Each rubber track of our beach cleaner needs a backbone that holds its wheels; that makes 120 a year. Take the track's middle plane as x = 0, y forward from the sprocket axis, z up from the sand, in mm.

Five fixed axles of 26 mm cross it: at z 107 for y 284, 144, 4 and -136, and at y -312, z 140. The wheels' inner faces are at x ±68. A fork of two 8 mm plates is lapped on its sides at the front and carries a sliding axle from y 500 to 550. Two 50 mm tube legs stand on its top, centred at y ±191, and a 50 mm square arm crosses it at y 340. Welded 8 mm caps close its ends; wax goes in through a 10 mm vent in each, which is then plugged.

The belt's lugs pass at z 60, and the sprocket comes down to z 186. At worst 3.0 kN bears on the rearmost axle, and the arm twists it with 700 N m. Expect salt water and sand.

Rectangular tube suits this: two upright sides to hold each axle at two places, and a flat top for the legs. I take 100 × 80 × 3 in S355, sawn to 715 mm, from y -345 to 370.

At 100 wide, with the fork's 8 mm plates outside, 10 mm stays free to the wheels. The height runs from z 90 to 170, which takes in both axle heights and leaves 16 mm under the sprocket.

Bending is mild: 3.0 kN acts 121 mm behind the rear leg, so 363 N m gives about 14 MPa. The arm's twist adds 700,000 / (2 × 97 × 77 × 3) = 16 MPa of shear.

The axle holes are 26.3, drilled through both sides in a jig, so the axles line up before they are welded in. A 10 mm hole in the top under each leg joins the two cavities, so that wax reaches both. The outside is powder-coated.

CAD program (build123d, mm):

```python
"""Track beam."""

import math
from build123d import *

SIDES = (1, -1)  # front leg, rear leg
WELD_PLAY = 0.3
AXLE_Z = 375
CARCASS = 12
CLEAT = 28
ROAD_D = 134
IDLER_D = 200
ROAD_Y, ROAD_Z = (284, 144, 4, -136), CLEAT + CARCASS + ROAD_D / 2
REAR_IDLER = (-312, CLEAT + CARCASS + IDLER_D / 2)
WHEEL_AXLE_D = 26
BEAM_W, BEAM_H, BEAM_WALL, BEAM_TOP, BEAM_FRONT, BEAM_REAR = 100, 80, 3, 170, 370, -345
BEAM_VENT = 10
LEG_SPREAD = 43


def rounded(points, plane=Plane.XY):
    """A face through corners (u, v) or (u, v, radius)."""
    edges, ends, count = [], [], len(points)
    spots = [Vector(p[0], p[1]) for p in points]
    for k, p in enumerate(points):
        a, b, r = (spots[k - 1] - spots[k]).normalized(), (spots[(k + 1) % count] - spots[k]).normalized(), p[2] if len(p) > 2 else 0
        half = math.radians(a.get_angle(b)) / 2
        ends.append((spots[k] + a * (r / math.tan(half)), spots[k] + b * (r / math.tan(half))))
        if r:
            edges.append(Edge.make_three_point_arc(ends[-1][0], spots[k] + (a + b).normalized() * (r / math.sin(half) - r), ends[-1][1]))
    assert all((ends[k][0] - ends[k - 1][1]).dot(spots[k] - spots[k - 1]) > -1e-4 for k in range(count)), points
    edges += [Edge.make_line(ends[k - 1][1], ends[k][0]) for k in range(count) if (ends[k - 1][1] - ends[k][0]).length > 1e-5]
    face = Face(Wire(edges))
    return plane * (face if face.normal_at().Z > 0 else -face)


def oblong(w, h, r=0, at=(0, 0)):
    """The corners of a rectangle about a point."""
    return [(at[0] + u * w / 2, at[1] + v * h / 2, r) for u, v in ((-1, -1), (1, -1), (1, 1), (-1, 1))]


def discs(d, spots=((0, 0),), plane=Plane.XY):
    return [plane * Face(Wire.make_circle(d / 2, Plane((*spot, 0)))) for spot in spots]


def tube_section(w, h, wall, plane=Plane.XY):
    return rounded(oblong(w, h, wall + 2), plane).cut(rounded(oblong(w - 2 * wall, h - 2 * wall, 2), plane)).face()


def pierce(faces, depth=1500):
    """Cuts the faces through the piece in hand, so far each way."""
    faces = faces if isinstance(faces, list) else [faces]
    extrude([face.translate(face.normal_at() * -depth) for face in faces], amount=2 * depth, mode=Mode.SUBTRACT)


def across(x):
    """The side view (y, z) at x, looking along x."""
    return Plane.YZ.offset(x)


def facing(y):
    """The rear view (x, z) at y; its normal points to the rear."""
    return Plane.XZ.offset(-y)


def level(z):
    return Plane.XY.offset(z)


FIXED_AXLES, AXLE_HOLE = [*((y, ROAD_Z) for y in ROAD_Y), REAR_IDLER], WHEEL_AXLE_D + WELD_PLAY
BEAM_Z = BEAM_TOP - BEAM_H / 2
LEG_DOWN = Vector(0, math.sin(math.radians(LEG_SPREAD)), -math.cos(math.radians(LEG_SPREAD)))
LEG_REACH = (AXLE_Z - BEAM_TOP) / -LEG_DOWN.Z

with BuildPart() as beam:
    extrude(tube_section(BEAM_W, BEAM_H, BEAM_WALL, facing(BEAM_FRONT).shift_origin((0, BEAM_FRONT, BEAM_Z))), amount=BEAM_FRONT - BEAM_REAR)
    pierce(discs(AXLE_HOLE, FIXED_AXLES, across(0)))
    pierce(discs(BEAM_VENT, [(0, hand * LEG_REACH * LEG_DOWN.Y) for hand in SIDES], level(BEAM_TOP)), 2 * BEAM_WALL)  # the legs vent into the beam

result = beam.part
```
